Please design the shelf that carries the gear rack of a robot's floor track. It runs along the upright face of a steel girder module 1,885 mm long. The girder's top is milled as a rail seat after welding, and the rack must lie level with it.

Datum: middle of the length, x to the right as one looks at the girder's face; y from that face; z from the rail seat.
- Two racks end to end, 40 high, their backs at y = 149. Their M10 screws lie at y = 133, pitch 117.8, the first 58.9 either side of the middle.
- A stop block at x = 852.5, y = 54, with four M12 screws on 120 x 44.
- A sheet guard hangs on the inner edge and needs four M5 threads there.

The pinion passes 1.8 above the seat. It pushes with 12.9 kN along the rack and 4.7 kN away from the girder. The stop block takes 80 kN along x, about 60 above the seat, in a rare crash. Dusty hall. 600 a year.

The shelf has to end up level with a seat that is milled after welding, so it should be weldable and go under the same cutter. I take bright flat bar of S355, 150 x 20, sawn to 1,885 mm, and leave 2 mm to be milled off with the rail seat. The width carries the rack to its back edge with 1 mm over.

The finished 18 mm gives the stop block's M12 screws one and a half diameters of thread, and the rack's M10 more. All of these are tapped through, so chips fall out and no blind depth has to be watched.

The four M5 threads enter the inner edge 8 mm below the seat, 13 deep. The rack's screws lie only 17 mm from that edge, so I put the M5 holes halfway between them, at 707 and 825 mm either side of the middle. In line they would run into the M10 threads. The milled top stays unpainted and is oiled.

The model, in build123d:

```python
"""Rack ledge. The origin is the middle of the underside: the rail seat is at z = 18 and the girder's face at y = 75, from which the brief's y runs toward -y; x is the brief's."""

from functools import cache
from typing import NamedTuple
from build123d import *

PX = (1, 0, 0)
PY = (0, 1, 0)
NY = (0, -1, 0)
PZ = (0, 0, 1)
PITCH = {3: 0.5, 4: 0.7, 5: 0.8, 6: 1, 8: 1.25, 10: 1.5, 12: 1.75, 16: 2, 20: 2.5, 24: 3}
PORT_PITCH = {10: 1, 12: 1.5, 18: 1.5}


class Holes(NamedTuple):
    """Like holes that enter a face. kind: drill, ream, tap (blind) or tap through; sink: a counterbore's diameter and depth; point: the drill's cone is drawn;
    fine: the thread is a port's."""
    face: Plane
    spots: list
    d: float
    depth: float
    kind: str = "drill"
    sink: tuple = ()
    point: bool = False
    fine: bool = False

    @property
    def pitch(self):
        return (PORT_PITCH if self.fine else PITCH)[self.d]


class Seat(NamedTuple):
    """A round machined floor, cleared to a height above it. inner: the opening that is there before; fit: its wall locates a part, and has a lead-in."""
    face: Plane
    d: float
    height: float
    inner: float = 0
    fit: bool = False
    spots: tuple = ((0, 0),)


class Pad(NamedTuple):
    """An oblong machined floor with round corners, cleared to a height above it."""
    face: Plane
    length: float
    width: float
    height: float
    corner: float = 11
    spots: tuple = ((0, 0),)


class Folded(NamedTuple):
    """Sheet bent along x: the corners (y, z) of its section, with the metal on their left."""
    corners: list
    length: float
    thickness: float
    radius: float


def facing(way, x=0.0, y=0.0, z=0.0):
    """The face through a point that looks one way."""
    return Plane((x, y, z), x_dir=PY if abs(way[0]) > 1e-9 else PX, z_dir=way)


def row(count, pitch, v=0.0, middle=0.0):
    return [(middle + (k - (count - 1) / 2) * pitch, v) for k in range(count)]


def four(u, v):
    return [(u, v), (-u, v), (-u, -v), (u, -v)]


CLEAR = {3: 3.4, 5: 5.5, 6: 6.6, 8: 9, 10: 11, 12: 13.5, 16: 17.5, 20: 22, 24: 25}
LEAD_IN = 0.8
RAIL_TOP = 410
RACK_MODULE = 4
RACK_PITCH_Y = 172
SPINE_Y = 231
MODULE_LENGTH = 1885
BEAM_LEFT = -1110
MODULE_X = [BEAM_LEFT + (k + 0.5) * MODULE_LENGTH for k in range(2)]
BEAM_RIGHT = BEAM_LEFT + 2 * MODULE_LENGTH
GIRDER_Y = 285
GIRDER_HEIGHT = 300
GIRDER_BOTTOM = 72.2
SKIM = 2
GIRDER_TOP = GIRDER_BOTTOM + GIRDER_HEIGHT - SKIM
RACK_SCREW_Y = 20
RACK_SCREW_PITCH = MODULE_LENGTH / 16
LEDGE = (150, 20 - SKIM)
RACK_SPOTS = row(8, RACK_SCREW_PITCH)
LEDGE_Y, LEDGE_EDGE, LEDGE_UNDERSIDE = GIRDER_Y - LEDGE[0] / 2, GIRDER_Y - LEDGE[0], GIRDER_TOP - LEDGE[1]
RACK_COVER = Folded([(LEDGE_EDGE, LEDGE_UNDERSIDE - 8), (LEDGE_EDGE, RAIL_TOP + 3), (RACK_PITCH_Y + RACK_MODULE, RAIL_TOP + 3)], MODULE_LENGTH - 2, 2, 4)
RACK_COVER_HOLES = Holes(facing(NY, 0, LEDGE_EDGE - RACK_COVER.thickness, LEDGE_UNDERSIDE + 10), row(2, 12 * RACK_SCREW_PITCH) + row(2, 14 * RACK_SCREW_PITCH), CLEAR[5], RACK_COVER.thickness + 1)
END_STOP_FOOT = 24
END_STOP_X = BEAM_RIGHT - 90
END_STOP_HOLES = Holes(facing(PZ, z=END_STOP_FOOT), four(60, 22), CLEAR[12], END_STOP_FOOT + 1, sink=(20, 13))
LEDGE_SEAT = Pad(facing(PZ, z=LEDGE[1]), MODULE_LENGTH + 24, LEDGE[0] + 12, SKIM)
LEDGE_CUTS = [Holes(facing(PZ, 0, RACK_PITCH_Y - RACK_SCREW_Y - LEDGE_Y, LEDGE[1]), row(2 * len(RACK_SPOTS), RACK_SCREW_PITCH), 10, LEDGE[1] + 1, "tap through"),
              Holes(facing(PZ, END_STOP_X - MODULE_X[1], SPINE_Y - LEDGE_Y, LEDGE[1]), END_STOP_HOLES.spots, 12, LEDGE[1] + 1, "tap through"),
              Holes(facing(NY, 0, -LEDGE[0] / 2, RACK_COVER_HOLES.face.origin.Z - LEDGE_UNDERSIDE), RACK_COVER_HOLES.spots, 5, 13, "tap")]


def rounded_outline(corners, radius, face=Plane.XY):
    with BuildSketch(face, mode=Mode.PRIVATE) as outline:
        turn = sum(a[0] * b[1] - a[1] * b[0] for a, b in zip(corners, corners[1:] + corners[:1]))
        Polygon(*(corners if turn > 0 else corners[::-1]), align=None)
        if radius:
            fillet(outline.vertices(), radius)
    return outline.sketch


def oblong(face, length, width, radius):
    return rounded_outline(four(length / 2, width / 2), radius, face)


def spin(profile, face=Plane.XY, radius=0, mode=Mode.ADD):
    """Revolves (radius, height) corners about a face's normal; corners off the axis may be rounded."""
    with BuildSketch(Plane(face.origin, face.x_dir, -face.y_dir), mode=Mode.PRIVATE) as half:
        Polygon(*profile, align=None)
        if radius:
            fillet([v for v in half.vertices() if v.X > 0.01], radius)
    revolve(half.sketch.faces(), Axis(face.origin, face.z_dir), mode=mode)


@cache
def turned_form(*profile):
    with BuildPart(mode=Mode.PRIVATE) as form:
        spin(profile)
    return form.part


def machine(cuts):
    """Takes seats, pads and holes off the piece that is being built."""
    for cut in cuts:
        if isinstance(cut, Pad):
            floors = [oblong(cut.face.shift_origin(cut.face.from_local_coords(spot)), cut.length, cut.width, cut.corner).face() for spot in cut.spots]
            extrude(floors, cut.height, mode=Mode.SUBTRACT)
            continue
        r = cut.d / 2
        if isinstance(cut, Seat):
            mouth = [(r, cut.height - LEAD_IN), (r + LEAD_IN, cut.height)] if cut.fit else [(r, cut.height)]
            profile = [(0, 0), (r, 0), *mouth, (0, cut.height)]
        else:
            mouth = [(r, -cut.sink[1]), (cut.sink[0] / 2, -cut.sink[1]), (cut.sink[0] / 2, 0)] if cut.sink else [(r, 0)]
            floor = [(0, -cut.depth - 0.6 * r * cut.point)]
            if cut.kind == "tap":
                core, deep = r - cut.pitch / 2, cut.depth + 2 * cut.pitch
                floor = [(0, -deep), (core, -deep), (core, -cut.depth)]
            profile = [*floor, (r, -cut.depth), *mouth, (0, 0)]
        form = turned_form(*profile)
        with Locations(cut.face), Locations(*cut.spots):
            add(form, mode=Mode.SUBTRACT)


corners = four(MODULE_LENGTH / 2, LEDGE[0] / 2)
radius = 0
thickness = LEDGE[1] + SKIM
cuts = [LEDGE_SEAT, *LEDGE_CUTS]

with BuildPart() as piece:
    extrude(rounded_outline(corners, radius), thickness)
    machine(cuts)

result = piece.part
```
